A servo lies inside the left half of the drone's tailplane and drives the elevator through a rod below the skin. Design the lid that closes its opening and shields the linkage.

Datum: the elevator's hinge axis at its horn, x forward, y outboard, z up from the chord plane. The opening in the lower skin runs from x = 46 to 88 and y = -12 to 43, with 3.5 corners. The skin's outer face there is 10 to 12 below the chord plane and gently curved.

The servo's arm turns about x = 60, z = 0. It is 20 long, points down and swings ±25°. Its clevis is 6 wide and reaches z = -23. The rod runs aft from it at z = -20 to the horn at x = 0.

The frame behind gives the lid a seat 2 inside the skin's outer face, and offers fixing points for 2.2 mm screws at (50.5, 34) and (83, -7). Crews open it in the field. 120 a year.

Two shapes have to merge: a lid flush with a curved skin, and a blister over the arm, which hangs well below it. At 120 a year I print that in PA12, with no tool, and paint it.

The lid is 41 × 54 mm, which leaves 0.5 mm all round in the opening. Its outside continues the tailplane's surface, and it is about 2 mm thick.

The blister reaches z = -28, so inside its 1.2 mm wall there is nearly 4 mm below the clevis's middle, and 2.5 mm below its edges, where the blister curves up. On the slope of the nose the wall thins to about 0.8 mm. It is 18 mm wide over the arm and narrows forward to a low, blunt nose at x = 81, which keeps its drag down. Its rear end is open, because the rod leaves there towards the horn.

Two 2.7 mm holes with shallow seats for the heads sit at opposite corners. Two screws are all a crew has to undo.

CAD program (FreeCAD, mm):

```python
"""Left elevator servo cover.

Drawn in the tailplane's frame: u forward, v outboard and w up from the leading edge at its root.
The datum, the hinge axis at the horn, lies there at (-166, 54, 0), with its axes parallel.
"""

import math
import FreeCAD as App
import Part
from FreeCAD import Vector

SKIN = 0.9  # wall of wings and tail
CLEAR = {2: 2.4, 2.2: 2.7, 2.5: 2.7, 2.9: 3.4, 3: 3.4, 4: 4.5, 5: 5.5}  # clearance hole of each screw
THICK = 0.11  # of the chord
TAILPLANE = ((0, 0, 214), (316, -60, 154))  # v, leading edge, chord
HINGE = Vector(-166, 54, 0)
SKIN_CORNER = 3.5
COVER_SCREWS = ((50.5, 34), (83, -7))
SERVO_WINDOW = ((46, 88), (-12, 43))
HOOD = ((47.5, 9, 18), (60, 9, 18), (70, 8, 16), (77, 5.5, 11), (81, 2, 4))  # blister over the servo's arm: x, half width, depth


def wider(limits, by):
    return limits[0] - by, limits[1] + by


def block(x, y, z):
    """A box between limits."""
    return Part.makeBox(x[1] - x[0], y[1] - y[0], z[1] - z[0], Vector(x[0], y[0], z[0]))


def pad(x, y, z, r):
    """A box with rounded upright corners."""
    box = block(x, y, z)
    return box.makeFillet(r, [e for e in box.Edges if e.BoundBox.ZLength > 1])


def row_at(v):
    a, b = TAILPLANE
    return tuple(p + (q - p) * (v - a[0]) / (b[0] - a[0]) for p, q in zip(a, b))


def foil_point(row, t):
    """The NACA four-digit section that the skins lie on; t is the root of the fraction of the chord, negative below."""
    (v, lead, chord), s = row, t * t
    half = 5 * THICK * (0.2969 * abs(t) - 0.126 * s - 0.3516 * s ** 2 + 0.2843 * s ** 3 - 0.1036 * s ** 4)
    return Vector(lead - s * chord, v, math.copysign(1, t) * half * chord)


def foil_line(row, side, grow, end=1):
    """The upper (1) or lower (-1) line from the nose aft to a fraction of the chord, standing grow outside the section."""
    def at(t):
        if t == 0:
            return foil_point(row, 0) + Vector(grow, 0, 0)
        run = foil_point(row, side * (t + 1e-4)) - foil_point(row, side * (t - 1e-4))
        run.normalize()
        return foil_point(row, side * t) + Vector(run.z, 0, -run.x) * (side * grow)

    step = math.sqrt(end) / 14
    curve = Part.BSplineCurve()
    curve.interpolate(
        Points=[at(k * step) for k in range(15)],
        Parameters=[float(k) for k in range(15)],
        InitialTangent=Vector(0, 0, side),
        FinalTangent=(at(14 * step) - at(13.95 * step)) * 20,
    )
    return curve


def foil(row, grow, end=1):
    upper, lower = foil_line(row, 1, grow, end), foil_line(row, -1, grow, end)
    tail = Part.LineSegment(upper.EndPoint, lower.EndPoint)
    return Part.Wire([upper.toShape(), tail.toShape(), lower.toShape()])


def foil_height(u, v):
    """The w of the lower skin's inner face."""
    row = row_at(v)
    return foil_point(row, -math.sqrt((row[1] - u) / row[2])).z


def foil_body(v, grow, end=1):
    """The surface between two stations: grow = SKIN is its outside, a negative grow the room inside it."""
    return Part.makeLoft([foil(row_at(at), grow, end) for at in v], True, True)


def hood(inset):
    wires = []
    for k, (x, half, deep) in enumerate(HOOD):
        x = x - inset * (k == len(HOOD) - 1) - 3 * inset * (k == 0)
        centre = HINGE + Vector(x, 0, -10)
        ellipse = Part.Ellipse(centre + Vector(0, 0, deep - inset), centre + Vector(0, inset - half, 0), centre)
        wires.append(Part.Wire([ellipse.toShape()]))
    return Part.makeLoft(wires, True, False, False, 8)


v = (HINGE.y - 30, HINGE.y + 70)

window = pad(wider(SERVO_WINDOW[0], -0.5), wider(SERVO_WINDOW[1], -0.5), (-30, 0), SKIN_CORNER)
cover = window.translated(HINGE).common(foil_body(v, SKIN))
cover = cover.fuse(hood(0)).removeSplitter()
cover = cover.cut(foil_body(v, -1.08, 0.8))
cover = cover.cut(block((-200, 0), (0, 150), (0, 50)))
cover = cover.cut(hood(1.2))

# Heads of the cover's screws
for x, y in COVER_SCREWS:
    seat = HINGE + Vector(x, y, 0)
    seat.z = foil_height(seat.x, seat.y) - SKIN + 0.25
    cover = cover.cut(Part.makeCylinder(CLEAR[2.2] / 2, 4, seat))
    cover = cover.cut(Part.makeCylinder(4.6 / 2, 3, seat, Vector(0, 0, -1)))

result = cover.removeSplitter()
Part.show(result)
```
